The read head joins the light paths above the well being measured. It stands on an upright lens barrel; measure from the barrel's axis and the head's underside.

- Barrel: M22x1, reaching 6 mm into the head, with a lock ring below.
- Splitter cube: 40 wide, 31.75 high and deep, its edges from front to back sharp. Users slide it in from the front and pull it out with 5 N. Its centre belongs on the barrel's axis. A cover on its front laps over the opening by about 8 mm all round.
- The cube's back has a 6 mm magnet in its middle and a 5 mm hole, 8.5 deep, 15 right and 11 above centre. Upside down it must not go home.
- Light guide collimators at left and top, a diode at right: all M12x1, threads 6 mm long, aimed at the cube's centre. None may touch the cube.
- Another barrel, 28.6 mm in diameter, stands 42 mm behind.

Stray light spoils readings. 400 a year.

Four light paths meet in a cube that users take out, so the head is one solid block with a bay. A 57.15 x 50.8 mm bar of 6061-T6 is sawn 40 mm long, milled and anodised black. The back face is 24.5 mm from the axis and clears the rear barrel by 3.2 mm.

The bay is 40.3 x 32.05 mm, which gives the cube 0.3 mm of play in width and height. Its corners are relieved at 6.5 mm: the cube's edges are sharp, and a thin cutter would not reach 31.4 mm deep. A 1 mm chamfer at the mouth guides the cube in. The bay is 0.4 mm shallower than the cube, so the cube meets the back wall before its cover meets the head.

The 9 mm floor holds the barrel's 6 mm of thread. The walls under the M12 threads are at least 8.4 mm, so 6 mm threads end short of the cube.

The back wall takes a magnet, and a reamed hole for a 4 mm pin that keeps an inverted cube out.

With the bay alone, the head couldn't go on the barrel, and no light would get through. So M22x1 goes through the floor and M12x1 through the top, both on the barrel's axis, and M12x1 through the left and right walls, level with the cube's centre, 24.9 mm above the underside. The program draws these threads at their full diameter; they are drilled 21 and 11 mm wide, then tapped. The bay's back wall has a seat for the magnet, 6.1 mm wide and 3 mm deep, at that same height in the middle, and a through hole reamed to 3.98 mm for the pin, 15 mm right of the magnet's centre and 11 mm above it.

The part in FreeCAD (millimetres):

```python
"""Read head."""

import math

import FreeCAD as App
import Part
from FreeCAD import Vector

BAR_W = 31.75
CUBE = BAR_W
CUBE_L = 40
BAY_POCKET = (CUBE_L + 0.3, CUBE + 0.3, 6.5)
HEAD = (57.15, 40, 50.8)
HEAD_FRONT = -15.5
HEAD_FLOOR = 9
BAY_LEAD_IN = 1
BAY_KEY = (15, 11)  # the pin, right of and above the cube's centre
BARREL_THREAD = 22  # M22x1
PORT_THREAD = 12  # M12x1


def block(x0, x1, y0, y1, z0, z1):
    return Part.makeBox(abs(x1 - x0), y1 - y0, z1 - z0, Vector(min(x0, x1), y0, z0))


def square_pocket(width, height, relief, y0, y1, z):
    """A pocket whose corners are drilled out, so that it takes a sharp-edged block."""
    pocket = block(-width / 2, width / 2, y0, y1, z - height / 2, z + height / 2)
    drills = [
        Part.makeCylinder(relief / 2, y1 - y0, Vector(cx, y1, z + cz), Vector(0, -1, 0))
        for cx, cz in relief_centres(width, height, relief)
    ]
    return pocket.multiFuse(drills).removeSplitter()


def relief_centres(width, height, relief):
    return [(x * (width / 2 - 0.32 * relief), y * (height / 2 - 0.32 * relief)) for x, y in ((-1, -1), (1, -1), (1, 1), (-1, 1))]


def rounded_rectangle(width, height, radius, y, z):
    """An upright rounded rectangle at y, centred on x = 0 and the given z."""
    corners = []
    for i, (sx, sz) in enumerate(((1, 1), (-1, 1), (-1, -1), (1, -1))):
        centre = Vector(sx * (width / 2 - radius), y, z + sz * (height / 2 - radius))
        angles = [math.radians(90 * i + a) for a in (0, 45, 90)]
        corners.append([centre + Vector(radius * math.cos(a), 0, radius * math.sin(a)) for a in angles])
    edges = []
    for i, (start, middle, end) in enumerate(corners):
        edges.append(Part.Arc(start, middle, end).toShape())
        edges.append(Part.LineSegment(end, corners[(i + 1) % 4][0]).toShape())
    return Part.Wire(edges)


part = block(-HEAD[0] / 2, HEAD[0] / 2, HEAD_FRONT, HEAD_FRONT + HEAD[1], 0, HEAD[2])

bay_z = HEAD_FLOOR + BAY_POCKET[1] / 2
part = part.cut(square_pocket(*BAY_POCKET, CUBE / 2 - HEAD[1], CUBE / 2, bay_z))

lead_in = Part.makeLoft(
    [
        rounded_rectangle(BAY_POCKET[0] + 2 * BAY_LEAD_IN, BAY_POCKET[1] + 2 * BAY_LEAD_IN, 1.5 + BAY_LEAD_IN, HEAD_FRONT, bay_z),
        rounded_rectangle(BAY_POCKET[0], BAY_POCKET[1], 1.5, HEAD_FRONT + BAY_LEAD_IN, bay_z),
    ],
    True,
    True,
)
part = part.cut(lead_in).removeSplitter()

# The cube lies on the bay's floor. Threads are drawn at their full diameter, and run out into the bay
cube_z = HEAD_FLOOR + CUBE / 2
holes = [
    (BARREL_THREAD, HEAD_FLOOR + 2.5, Vector(0, 0, 0), Vector(0, 0, 1)),
    (PORT_THREAD, 12.5, Vector(0, 0, HEAD[2]), Vector(0, 0, -1)),
    (PORT_THREAD, 12.5, Vector(-HEAD[0] / 2, 0, cube_z), Vector(1, 0, 0)),
    (PORT_THREAD, 12.5, Vector(HEAD[0] / 2, 0, cube_z), Vector(-1, 0, 0)),
    # The magnet's seat, and the reamed hole for the pin
    (6.1, 3, Vector(0, CUBE / 2, cube_z), Vector(0, 1, 0)),
    (3.98, 10, Vector(BAY_KEY[0], HEAD_FRONT + HEAD[1], cube_z + BAY_KEY[1]), Vector(0, -1, 0)),
]
for d, depth, start, along in holes:
    part = part.cut(Part.makeCylinder(d / 2, depth, start, along))

result = part
Part.show(result)
```
